- Fixed axle of an idler gear in a robot's wrist, in oil; it also clamps the gear's bearing.
- Datum: face of the housing's boss, z outwards.
- Below it: a 20 mm bore, 12 mm deep, with an M8 thread in its floor.
- Above it: a spacer, 20.2 × 26 mm, from z 0 to 12, then a ball bearing, 20 × 42 × 12 mm, to z 24. Only the inner ring may be touched.
- A lid's roof lies at z 29.
- Load: two teeth push the same way, 1.8 kN together at peak, at z 18.
- It must come out from above with one key.
- 1,000 a year.

With the roof only 5 mm above the bearing, a screw head can't stand on top. So the stud is hollow: an M8 cap screw sits 12.5 mm down in a 14 mm counterbore and pulls the stud into the housing.

A 25 mm head, 3.5 mm thick, presses the inner ring and the spacer onto the boss. It ends at z 27.5, 1.5 mm below the roof. The foot goes 11 mm into the 12 mm bore, so it never bottoms and the clamping force stays on the ring.

The shank is ground to 19.98 mm to slide into bearing and bore. At the boss the load bends it by 1.8 kN × 18 mm = 32 Nm. With the 9 mm screw hole that is 43 MPa, easy for C45. Turning from bar suits a small round part.

The model, in FreeCAD:

```python
"""Idler stud. The face of the housing's boss, z 0 in the brief, is at z = 146 here."""

import FreeCAD as App
import Part
from FreeCAD import Vector

Z = Vector(0, 0, 1)
CLEARANCE = {3: 3.4, 4: 4.5, 5: 5.5, 6: 6.6, 8: 9, 10: 11, 12: 13.5, 16: 17.5}
IDLER_BEARING = (20, 42, 12)
GEAR_5_Z, IDLER_BOSS = 158, 146


def turned(profile):
    """A body of revolution from corners (radius, length)."""
    points = [Vector(r, 0, z) for r, z in profile]
    face = Part.Face(Part.makePolygon(points + points[:1]))
    return face.revolve(Vector(0, 0, 0), Z, 360)


IDLER_PILOT = 12

IDLER_TOP, IDLER_SCREW_Z = GEAR_5_Z + IDLER_BEARING[2], 161
IDLER_FOOT = IDLER_BOSS - IDLER_PILOT + 1

edge = 0.5
r_stud, r_head = (IDLER_BEARING[0] - 0.02) / 2, 25 / 2
head_top = IDLER_TOP + 3.5

blank = turned([
    (0, IDLER_FOOT),
    (r_stud - edge, IDLER_FOOT),
    (r_stud, IDLER_FOOT + edge),
    (r_stud, IDLER_TOP),
    (r_head - edge, IDLER_TOP),
    (r_head, IDLER_TOP + edge),
    (r_head, head_top - edge),
    (r_head - edge, head_top),
    (0, head_top),
])

head = Part.makeCylinder(14 / 2, head_top - IDLER_SCREW_Z + 1, Z * IDLER_SCREW_Z)
screw = Part.makeCylinder(CLEARANCE[8] / 2, head_top - IDLER_FOOT + 2, Z * (IDLER_FOOT - 1))

result = blank.cut(head).cut(screw)
Part.show(result)
```
